- A server's lever is locked by an M3 thumbscrew through the front panel. This part holds the screw's clinch nut behind the panel.
- Datum: middle of the blade's front face, underside; x right, y back, z up, mm.
- Thumbscrew: along y, at x -6, z 12.5.
- Nut: 4.2 shank, 6.3 flange, fitted from the rear.
- Panel: rear face at y 0.8.
- Circuit board: top at z 7, front edge at y 1.2. One M3 screw into a standoff is available at x -6, y 14.
- Room: a switch from x 8.5, a drive cage from z 19.
- Load: the hand's 50 N on the lever becomes 78 N forwards at the nut.
- 100,000 a year.

The pull acts towards the panel, and the bracket's upright lies against the panel's rear face. But the panel is only 0.8 sheet, cut away above for the drives, and gives far more easily than the bracket. So nearly all of the 78 N goes through the foot to the board screw. The nut sits on the far side and is pulled into its hole, never out of it. The single board screw therefore has to be tight. At 0.6 N m it clamps with about 1000 N, and friction of 0.15 then holds 150 N against sliding. The pull, 5.5 above the board, lifts at the screw with only 78 × 5.5 / 11.4 = 38 N. Even if just 16 of the bracket's width works, the stress at the bend is 78 × 5 / (16 × 1² / 6) = 146 MPa, below the 200 or so at which mild steel yields.

That allows a plain angle of 1 mm galvanised steel from a progressive die. The upright reaches z 18, which leaves 3.4 of metal above the nut's hole and stays 1 below the drive cage. The foot runs back to y 19, 5 past its screw.

It is 28 wide, from x -22 to 6. The broad foot keeps it from twisting when the thumbscrew is tightened, and the right edge stays 2.5 from the switch. The board screw's hole is 3.6, so the nut can be lined up with the thumbscrew.

The model, in CadQuery:

```python
"""Nut bracket."""

import cadquery as cq

T = 0.8
BEND_R = 0.8
THUMB = (-6, 12.5)
BRACKET_X, BRACKET_T, BRACKET_SCREW = (-22, 6), 1, (-6, 14)
BOARD_Z = 5
BOARD_T = 2
BOARD_TOP = BOARD_Z + BOARD_T


def drill(body, plane, point, d, depth):
    tool = cq.Workplane(plane, origin=point).circle(d / 2).extrude(depth, both=True)
    return body.cut(tool)


back, front = T, T + BRACKET_T
bottom, top = BOARD_TOP, BOARD_TOP + BRACKET_T
end_y, end_z = BRACKET_SCREW[1] + 5, 18
mid_x = sum(BRACKET_X) / 2

bracket = (
    cq.Workplane("YZ", origin=(BRACKET_X[0], 0, 0))
    .polyline([
        (back, end_z),
        (back, bottom),
        (end_y, bottom),
        (end_y, top),
        (front, top),
        (front, end_z),
    ])
    .close()
    .extrude(BRACKET_X[1] - BRACKET_X[0])
    .edges(cq.selectors.NearestToPointSelector((mid_x, front, top)))
    .fillet(BEND_R)
    .edges(cq.selectors.NearestToPointSelector((mid_x, back, bottom)))
    .fillet(BEND_R + BRACKET_T)
)
bracket = drill(bracket, "XZ", (THUMB[0], (back + front) / 2, THUMB[1]), 4.2, BRACKET_T)
bracket = drill(bracket, "XY", (*BRACKET_SCREW, (bottom + top) / 2), 3.6, BRACKET_T)

result = bracket
```
